For the front idler of a rubber track I need a fixed axle that carries two wheels, one each side of a sliding bar. Measured from the bar's middle, a 20 mm bore sleeve in it ends at 24 mm each side. Each wheel's bearing inner rings, also 20 mm bore, and the spacer between them, 21 mm bore, fill 24 to 61 mm and must be clamped against the sleeve. Allow for a 6 mm washer and an M12 lock nut, 14.4 mm high, wherever you want one. When the idler is drawn back, a sheet guard passes over the outer end with its inner face at 83.5 mm, so nothing may reach that far. Belt pull and ground load together come to 5.7 kN, shared by the wheels at 43 mm out; one wheel may also see 1.65 kN sideways at a radius of 60. Muddy work. 400 a year.

Nothing is fixed to this axle's ends, so both can be the same: an M12 thread with washer and lock nut. The bare part then has no wrong way round. But it has nothing to hold it by, so with neither nut fixed to it, undoing one may turn the axle out of the other instead. I therefore fix the inner nut to the axle for good.

It is C45, turned between centres and ground to 19.98 mm to slide into sleeve and bearings. The ground length ends at 60 mm each side, 1 mm inside the bearings' outer faces, so that the nuts clamp the rings and not the shoulders. Washer and nut end at 81.4 mm and the thread at 83, half a millimetre short of the guard, but only while the axle sits in the middle. Its shape doesn't keep it there: between two free nuts it can be clamped 1 mm further out, and its end, at 84 mm, then catches the guard by 0.5 mm. So before the axle is fitted, the inner washer and nut go on and the nut is fixed with strong thread lock, 2 mm of thread standing out of it. Once that has set, the axle goes in from the inner side. It sits 0.4 mm inward of the middle: the outer end stops at 82.6 mm, 0.9 mm short of the guard, and the inner shoulder is still 0.6 mm inside its bearing's face. With its nut fixed, the axle can go in the wrong way round: from the outer side, its end would stand at 83.4 mm, only 0.1 mm short of the guard. So the fixed nut must always be on the inner side. Only the outer nut is undone after that, with a spanner on the inner one. With the guard removed, the outer wheel comes straight off, and the inner one once the axle is drawn out inward.

The worst moment is at the sleeve's end: 2.85 kN x 19 mm plus 1.65 kN x 60 mm = 153 N m. In 20 mm that is about 195 MPa, which C45 takes without heat treatment.

The model, in build123d:

```python
"""Idler axle."""

from build123d import *

LEAD_IN = 0.5
BEARING_BORE = 20
BEARING_W = 12
SEAT_U, BEARING_GAP = 24, 13  # where the wheel's hub begins; the spacer between its bearings
HUB_L = 2 * BEARING_W + BEARING_GAP
STACK_U = SEAT_U + HUB_L
AXLE_D = BEARING_BORE - 0.02
AXLE_END_U = 83  # the inner nut is locked on first, 2 of thread standing out: this keeps the outer end off the guard
AXLE_SHOULDER_U = STACK_U - 1  # short of the bearings' end, so that the nut clamps them
CENTRE_D, CENTRE_DEEP = 4, 3.5  # centre holes


def threaded_end(way):
    """Profile (radius, z) of an axle's M12 end, from the bearing seat to the tip."""
    r, u = AXLE_D / 2, AXLE_SHOULDER_U
    return [(a, way * b) for a, b in ((r, u - LEAD_IN), (r - LEAD_IN, u), (6, u), (6, AXLE_END_U - 1.2), (4.8, AXLE_END_U),
                                      (CENTRE_D / 2, AXLE_END_U), (0, AXLE_END_U - CENTRE_DEEP))]


profile = threaded_end(1)[::-1] + threaded_end(-1)

with BuildPart() as part:
    with BuildSketch(Plane.XZ):
        Polygon(*profile, align=None)
    revolve(axis=Axis.Z)

result = part.part
```
